This post is the outer and rear skin of a box column that carries the fan lift of a firefighting robot; 40 are needed a year. Measure x forward from its rear face, w inward from its outer face, z up from its foot (mm).
- Lift pins, 35 mm: x 118, z 690 and 950. Cylinder pin, 30 mm: x 195, z 443. M6 retaining screws sit 24.5 ahead of the lift pins, 22 ahead of the cylinder pin.
- An inner plate shares each pin equally. The cylinder pushes with 41 kN.
- Keep clear of the track: radius 150 about x 338, z 0; radius 170 about x 475, z 267; and the run between.
- Outer side: M8 pipe clamps at x 143, z 472 and 1,033. Four M10 screw tips need room at (68, 254), (68, 385), (207, 340), (160, 180).
- Rear: M6 panel screws at w 100, z 80, 380, 750, 990. At w 51: M16 × 1.5 lamps at z 140 and 853, a like socket at 536, a 22 mm button at 664.

Two faces at right angles carry everything on the list, so I cut one S235 plate by laser and bend it once, with a 12 mm inner radius. That saves a long corner weld.

The pins set the thickness. Half of the 41 kN bears on a 30 mm hole: 20,500 / (30 × 8) = 85 MPa in 8 mm plate, which mild steel takes. The same 8 mm gives enough thread for M6, M8 and the M16 × 1.5 stems, so clamps, lamps and panel need no nuts inside the column. Only the button does: it sits in a plain 22.3 mm hole, and its M22 × 1.5 ring goes on through a window in the inner plate. The M10 tips get 11 mm clearance holes.

The rear face is 116 mm wide, which leaves 16 mm beyond the panel screws. The front edge slopes forward as it rises, following the belt with over 45 mm to spare, and is widest near the cylinder pin. The pin holes are reamed after welding, in line with the inner plate.

The part in CadQuery (millimetres):

```python
"""Left post, in the robot's coordinates: the brief's x is X + 318, its w is 492 - Y and its z is Z - 150."""

from math import sqrt
import cadquery as cq

CLEAR = {3: 3.4, 4: 4.5, 5: 5.5, 6: 6.6, 8: 9, 10: 11, 12: 13.5, 16: 17.5}  # clearance holes by thread
STEM = 16
BUTTON = 22
PANEL_FIT = 0.3
BELLY_Z = 150
TOWER_X = -318
TOWER_Z = 1195
TOWER_OUT = 492
TOWER_T = 8
TOWER_LIP = 376
TOWER_TOP = 1228
TOWER_EDGE = [(-195, BELLY_Z), (-160, 250), (-12, 570), (-12, 610), (-52, 830), (-75, TOWER_TOP), (-272, TOWER_TOP), (-292, TOWER_Z + 10)]
LAMP_Y = 441
LAMP_Z = (290, 1003)
STOP_Z = 814
KEY_Z = (767, 686)
PANEL_SCREWS = [(392, z) for z in (230, 530, 900, 1140)]
LINK_SPACING = 260
PIVOT = (-200, 840)
PIN_D = 35
RAM_PIN_D = 30
PIN_FLAG = 7
LIFT_FOOT = (-123, 593)
RISER = (-175, 560)
CLAMP_Z = (622, 1183)
BRACKET_SCREWS = [(-250, 404), (-250, 535), (-111, 490), (-158, 330)]

PIVOTS = [PIVOT, (PIVOT[0], PIVOT[1] + LINK_SPACING)]

BEND_IN = 12
BEND_OUT = BEND_IN + TOWER_T
BEND_X = TOWER_X + BEND_OUT
BEND_Y = TOWER_OUT - BEND_OUT


def drill(part, d, points):
    """Holes through the sheet, from the part's current workplane on its outer skin."""
    return part.pushPoints(points).circle(d / 2).cutBlind(TOWER_T + 1)


# Outer side of the post
side = (
    cq.Workplane("XZ", origin=(0, TOWER_OUT, 0))
    .polyline([(BEND_X, BELLY_Z), *TOWER_EDGE, (TOWER_X + 24, TOWER_Z), (BEND_X, TOWER_Z)])
    .close()
    .extrude(TOWER_T)
)
for d, centres in ((PIN_D, PIVOTS), (RAM_PIN_D, [LIFT_FOOT])):
    side = drill(side, d, centres)
    side = drill(side, 6, [(x + d / 2 + PIN_FLAG, z) for x, z in centres])
side = drill(side, 8, [(RISER[0], z) for z in CLAMP_Z])
side = drill(side, CLEAR[10], BRACKET_SCREWS)

# Back of the post, with the bend that joins it to the side
back = (
    cq.Workplane("XY", origin=(0, 0, BELLY_Z))
    .moveTo(BEND_X, TOWER_OUT)
    .threePointArc((BEND_X - BEND_OUT / sqrt(2), BEND_Y + BEND_OUT / sqrt(2)), (TOWER_X, BEND_Y))
    .lineTo(TOWER_X, TOWER_LIP)
    .lineTo(TOWER_X + TOWER_T, TOWER_LIP)
    .lineTo(TOWER_X + TOWER_T, BEND_Y)
    .threePointArc((BEND_X - BEND_IN / sqrt(2), BEND_Y + BEND_IN / sqrt(2)), (BEND_X, TOWER_OUT - TOWER_T))
    .close()
    .extrude(TOWER_Z - BELLY_Z)
)

post = side.union(back).copyWorkplane(cq.Workplane("YZ", origin=(TOWER_X, 0, 0)))
post = drill(post, 6, PANEL_SCREWS)
post = drill(post, STEM, [(LAMP_Y, z) for z in LAMP_Z])
post = drill(post, BUTTON + PANEL_FIT, [(LAMP_Y, STOP_Z)])
post = drill(post, STEM, [(LAMP_Y, KEY_Z[1])])

result = post
```
